Behind a 4 mm outlet ball in a pump's cylinder head, this part closes the hole against rail pressure of 1,600 bar, with peaks of 2,000, holds the ball's spring and limits the ball's lift to 0.8 mm. Taking the shoulder in the hole as datum, the hole is 9 mm wide for the first 2 mm outward, then threaded M10 x 1 to the head's face at 11 mm, beyond which nothing may stand out; inward it is 5.5 mm wide, and the seated ball's crown lies 9.3 mm in. The spring is 4.2 mm outside and 3.2 mm inside, and rests on this part at the shoulder; 600,000 are needed a year.

No soft seal is wanted at 2,000 bar, so the plug's end face seals on the shoulder itself. It is ground and only 6.4 mm across. Over the 5.5 mm bore that leaves a land 0.45 mm wide, where the tightening force concentrates. Fuel pushes back with at most 32 mm² x 200 MPa = 6.4 kN, which 6.5 mm of M10 x 1 thread holds.

A 2.8 mm pin goes on from the face through the spring. It is 8.5 mm long, so the ball meets it after 0.8 mm.

The nose ahead of the thread is plain and 8.4 mm wide, so it passes the thread freely. A 5 mm hexagon socket keeps the plug flush with the head.

Pin, nose and socket lie on one axis: the plug is cold headed from 23MnB4 with the pin extruded, the thread rolled, and the blank hardened before the land is ground.

The part in CadQuery (millimetres):

```python
"""Outlet plug."""

from math import cos, radians, tan
import cadquery as cq

HEAD_REAR = 34
OUTLET_SEAT = (3.8, 11)
OUTLET_BALL_D = 4
OUTLET_HOLE, OUTLET_THREAD_L = ((10, 9), (9, 11), (5.5, HEAD_REAR - OUTLET_SEAT[1])), 6.5  # M10 x 1, tapped 2.5 turns past the plug's thread
OUTLET_LIFT = 0.8
BALL_Y = OUTLET_SEAT[1] - OUTLET_SEAT[0] / 2 / tan(radians(30)) + OUTLET_BALL_D
OUTLET_PLUG_Y = HEAD_REAR - OUTLET_HOLE[1][1]

STOP_PIN = OUTLET_PLUG_Y - BALL_Y - OUTLET_BALL_D / 2 - OUTLET_LIFT
OUTLET_PLUG_L, OUTLET_SOCKET = OUTLET_HOLE[1][1], (5, 5)
OUTLET_PLUG = [(0, -STOP_PIN), (1.4, -STOP_PIN), (1.4, 0), (3.2, 0), (4.2, 0.6), (4.2, OUTLET_PLUG_L - OUTLET_THREAD_L - 0.8),
               (5, OUTLET_PLUG_L - OUTLET_THREAD_L), (5, OUTLET_PLUG_L), (0, OUTLET_PLUG_L)]  # a narrow ground land on a plain nose

plug = (
    cq.Workplane("XZ")
    .polyline(OUTLET_PLUG)
    .close()
    .revolve(360, (0, 0, 0), (0, 1, 0))
    .copyWorkplane(cq.Workplane("XY", origin=(0, 0, OUTLET_PLUG_L)))
    .polygon(6, OUTLET_SOCKET[0] / cos(radians(30)))
    .cutBlind(-OUTLET_SOCKET[1])
)

result = plug
```
